In a gripper, two equal flat levers on each side swing a jaw outward by 61° from straight ahead. Taking the lever's pivot as zero, the jaw's joint lies 200 mm ahead when closed. Both joints have 10.04 mm pins to press in. A nut drives the lever by an 8 mm pin, which travels straight along a line 30 mm inboard, from 17.7 mm behind the pivot to 17.7 mm ahead of it; 7.8 mm of the pin's length is available. Its push is 2.35 kN on each lever. The mirrored set works beyond the hand's centre line, 46 mm inboard. A parallel link, 22 mm wide, comes within 30 mm, centre to centre. The gripper works in dirt and rain. Forty levers are made a year.

The pin's path is straight and the lever turns, so the pin must slide in a slot: it lies 30 mm from the pivot in mid-swing and 34.8 mm at both ends. The short arm therefore points 30.5° behind square when closed, which shares the swing evenly.

The slot decides the material. At the ends the pin presses with 2.35 / cos 30.5° = 2.7 kN along 7.8 mm, about 1,790 MPa of contact pressure. Mild plate would dent, so I laser-cut 8 mm wear steel of 450 HB. The slot is 8.2 mm wide, with nearly 6 mm of steel on each side.

The long arm is 22 mm wide, which leaves 8 mm to the parallel link. The short one is 20 mm wide and passes 1.2 mm from the centre line. Both pivot holes are reamed to 10 mm for the press fit.

The part in FreeCAD (millimetres):

```python
"""Jaw crank."""

from math import cos, radians, sin

import FreeCAD as App
import Part
from FreeCAD import Vector

LINK_L = 200
LINK_W = 22
LINK_T = 8
JAW_OPEN = 61
CRANK = 30


def polar(r, angle):
    return Vector(r * cos(radians(angle)), r * sin(radians(angle)), 0)


def slot(start, end, width):
    """Round-ended bar between two end centres, LINK_T thick."""
    along = (end - start).normalize() * (width / 2)
    side = Vector(-along.y, along.x, 0)
    outline = Part.Wire([
        Part.LineSegment(start - side, end - side).toShape(),
        Part.Arc(end - side, end + along, end + side).toShape(),
        Part.LineSegment(end + side, start + side).toShape(),
        Part.Arc(start + side, start - along, start - side).toShape(),
    ])
    return Part.Face(outline).extrude(Vector(0, 0, LINK_T))


def holes(shape, points, d):
    """Through holes along z."""
    for x, y in points:
        shape = shape.cut(Part.makeCylinder(d / 2, LINK_T + 2, Vector(x, y, -1)))
    return shape


angle, far = 180 + JAW_OPEN / 2, CRANK / cos(radians(JAW_OPEN / 2))
crank = slot(Vector(0, 0, 0), Vector(0, LINK_L, 0), LINK_W)
crank = crank.fuse(slot(Vector(0, 0, 0), polar(far, angle), LINK_W - 2)).removeSplitter()
crank = crank.cut(slot(polar(CRANK - 0.3, angle), polar(far + 0.3, angle), 8.2))  # the nut's pin runs here
crank = holes(crank, [(0, 0), (0, LINK_L)], 10)

result = crank
Part.show(result)
```
